Behind a muffle furnace's door, a plate covers the case's front and holds the fibre throat in. It comes off with hand tools for a heater change. Make 3,600 a year.

Datum: centre of the frame's opening, 418 × 269 mm; x right, z up.

- Frame: 3.2 mm screw holes at (±218, ±113), (0, 143) and (±187, 143).
- Throat: centred at (0, 5.5). Its nose, 308 × 210 mm, comes forward through the plate. Its collar, 340 × 242 mm, bears on the plate's back with about 225 N.
- Latch keeper: stands on the plate's face. Its M4 screws pass through at (180, −46.5) and (212, −46.5) into a post behind, which takes the latch's pull.
- Hinge bracket: at the top left, down to z 164.
- Shut door: 19 mm in front of the frame.

The chamber runs at up to 1000 °C, so the metal next to the throat gets much hotter than the plate's outer edge.

The difficulty here is heat: a hot inner rim held by a cooler outer edge can buckle unless it has room to grow. The plate is flat 1.5 mm DC01 steel, laser-cut and powder-coated, 452 × 306 mm, so it overlaps the frame by at least 17 mm.

The opening is 309 × 211 mm, 0.5 mm clear of the throat's nose all round. The collar then overlaps the plate by 15.5 mm.

Ten T-shaped slits, 2 mm wide, divide the rim: three each at top and bottom, two at each side. Between slits 128 mm apart, every 100 K of extra heat adds 128 × 0.000012 × 100 = 0.15 mm, so the slits do not close. They reach 14 mm outward, so the collar covers them from behind.

The seven frame screws get 5 mm holes. Those for the keeper are 6 mm, 1 mm clear of its screws all round, so the plate does not decide where the keeper sits.

The model, in FreeCAD:

```python
"""Front plate, drawn lying flat: y here is the brief's z. The back lies on z = 0 and z points toward the user."""

import FreeCAD as App
import Part
from FreeCAD import Vector

TOP = 570
DECK = 165
SHEET = 1.5
SHELL_Z = (TOP + DECK) / 2
CLEAR = 5
PANEL_W, PANEL_H = 452, 306
PANEL_SCREWS = [(x, z) for x in (-218, 218) for z in (-113, 113)]
HEAD_SCREWS = [(x, 143) for x in (0, -187, 187)]
CHAMBER_Z = 373
THROAT_W = 308
THROAT_H = 210
SLIT_W, SLIT_STEM, SLIT_BAR, SLIT_PITCH_X, SLIT_PITCH_Z = 2, 13, 18, 128, 94
LATCH_X = 196
KEEPER_Z = 321
KEEPER_EAR = 16


def holes(part, places, d, reach=4 * SHEET):
    """Holes through the wall at each place."""
    return part.cut([Part.makeCylinder(d / 2, 2 * reach, Vector(x, y, -reach)) for x, y in places])


def cover(w, h, screws):
    plate = Part.makeBox(w, h, SHEET, Vector(-w / 2, -h / 2, 0))
    corners = [e for e in plate.Edges if e.BoundBox.ZLength > SHEET / 2]
    return holes(plate.makeFillet(2, corners), screws, CLEAR)


def t_slit():
    """A T-slit along x, its stem centred on the origin."""
    r = SLIT_W / 2
    y = SLIT_BAR / 2 - r
    x0, x1 = SLIT_STEM - r, SLIT_STEM + r
    bar = Part.Wire([
        Part.LineSegment(Vector(x1, -y, -SHEET), Vector(x1, y, -SHEET)).toShape(),
        Part.Arc(Vector(x1, y, -SHEET), Vector(SLIT_STEM, y + r, -SHEET), Vector(x0, y, -SHEET)).toShape(),
        Part.LineSegment(Vector(x0, y, -SHEET), Vector(x0, -y, -SHEET)).toShape(),
        Part.Arc(Vector(x0, -y, -SHEET), Vector(SLIT_STEM, -y - r, -SHEET), Vector(x1, -y, -SHEET)).toShape(),
    ])
    stem = Part.makeBox(2 * SLIT_STEM, SLIT_W, 3 * SHEET, Vector(-SLIT_STEM, -r, -SHEET))
    return stem.fuse(Part.Face(bar).extrude(Vector(0, 0, 3 * SHEET)))


w, h = THROAT_W + 1, THROAT_H + 1
slits = [(i * SLIT_PITCH_X, j * h / 2, 90 * j) for i in (-1, 0, 1) for j in (-1, 1)]
slits += [(i * w / 2, j * SLIT_PITCH_Z / 2, 90 - 90 * i) for i in (-1, 1) for j in (-1, 1)]

plate = cover(PANEL_W, PANEL_H, PANEL_SCREWS + HEAD_SCREWS)

throat = Part.makeBox(w, h, 3 * SHEET, Vector(-w / 2, -h / 2, -SHEET))
slit = t_slit()
# T-slits let the hot rim grow
throat = throat.multiFuse([
    slit.transformed(App.Placement(Vector(x, y, 0), App.Rotation(Vector(0, 0, 1), angle)).toMatrix())
    for x, y, angle in slits
])
plate = plate.cut(throat.translated(Vector(0, CHAMBER_Z - SHELL_Z, 0)))
plate = holes(plate, [(LATCH_X + i * KEEPER_EAR, KEEPER_Z - SHELL_Z) for i in (-1, 1)], CLEAR + 1)

result = plate.removeSplitter()
Part.show(result)
```
